Design the member that ties the two side channels of a roller bed conveyor together and keeps the bed square, at four places along it. The channels' flat webs face each other 482.6 mm apart, and each offers two M10 bolts, 76.2 mm apart along the bed, put in from outside with serrated nuts of 21.8 mm flange diameter inside. Measured from the bolts' height, the carrying rollers pass 38 mm above and the returning belt, 406 mm wide, 22 mm below; a sideways shove of 300 N may go through a single brace, and the yearly need is 1,200 pieces for dry indoor use.

Width and squareness are what this part sets, in a space only 60 mm high between rollers and returning belt. It is a shallow tray of 2.66 mm S235 sheet, laser-cut, bent and powder coated, 120 mm wide and 482.6 mm over its end tabs, so bolting it up fixes the distance between the channels.

The flat top lies 21 mm above the bolts, which leaves 17 mm under the rollers. It also puts the nuts' flanges on flat metal, clear of the tab's bend. Side flanges 22 mm deep stiffen the top and end 21 mm above the belt. The tabs reach 36 mm down, but stand outside the belt's width.

Two 11 mm holes, 76.2 mm apart in each tab, resist turning, so the brace holds the bed's corners square. The tray's corners stay open and need no welding. The 300 N shove, 21 mm below the top, bends a tab: 300 × 21 / 129 = 49 MPa.

The part in build123d (millimetres):

```python
"""Crossbrace, drawn upside down: the top's outer face lies on z = 0, the tabs point up, and the bolts' height is z = 21. x runs along the bed."""

from build123d import *

GA12 = 2.66
RELIEF = 1  # an ear starts this far past its bend; this brace has no ears
SIDES = NEAR, FAR = -1, 1
BOLT_HOLE = 11
HALF = 241.3  # 19 in between frames
BRACE_PITCH = 76.2
BRACE_WIDTH, BRACE_DEPTH, BRACE_TAB, BRACE_DROP = 120, 22, 36, 21
UP = (Align.CENTER, Align.CENTER, Align.MIN)


def outline(*corners):
    """A flat face through these corners."""
    area = sum(a[0] * b[1] - a[1] * b[0] for a, b in zip(corners, corners[1:] + corners[:1]))
    with BuildSketch() as face:
        Polygon(*(corners if area > 0 else corners[::-1]), align=None)
    return face.sketch


def span(x0, x1, y0, y1):
    return outline((x0, y0), (x1, y0), (x1, y1), (x0, y1))


def flange(start, end, t, reach, ears=(0, 0)):
    """A square bend up from a sheet on z = 0 that lies left of the line start to end, which is the flange's outer face.
    Ears lengthen the flat part past the bend, to close a corner."""
    start, end = Vector(*start), Vector(*end)
    along = (end - start).normalized()
    plane = Plane(start, Vector(0, 0, 1).cross(along), along)
    with BuildPart() as bent:
        with BuildSketch(plane):
            with BuildLine():
                RadiusArc((2 * t, 0), (0, 2 * t), 2 * t)
                Polyline((0, 2 * t), (0, reach), (t, reach), (t, 2 * t))
                RadiusArc((t, 2 * t), (2 * t, t), -t)
                Line((2 * t, t), (2 * t, 0))
            make_face()
        extrude(amount=(end - start).length, dir=along)
        if any(ears):
            with BuildSketch(plane.offset(-ears[0])):
                add(span(0, t, 2 * t + RELIEF, reach))
            extrude(amount=(end - start).length + sum(ears), dir=along)
    return bent.part


x, y, back = BRACE_WIDTH / 2, HALF, 2 * GA12
with BuildPart() as brace:
    Box(2 * (x - back), 2 * (y - back), GA12, align=UP)
    for s in SIDES:
        add(flange((s * x, -s * (y - back)), (s * x, s * (y - back)), GA12, BRACE_DEPTH))
        add(flange((s * (x - back), s * y), (-s * (x - back), s * y), GA12, BRACE_TAB))
    with BuildSketch(Plane.XZ):
        with Locations((0, BRACE_DROP)), GridLocations(BRACE_PITCH, 0, 2, 1):
            Circle(BOLT_HOLE / 2)
    extrude(amount=HALF, both=True, mode=Mode.SUBTRACT)

result = brace.part
```
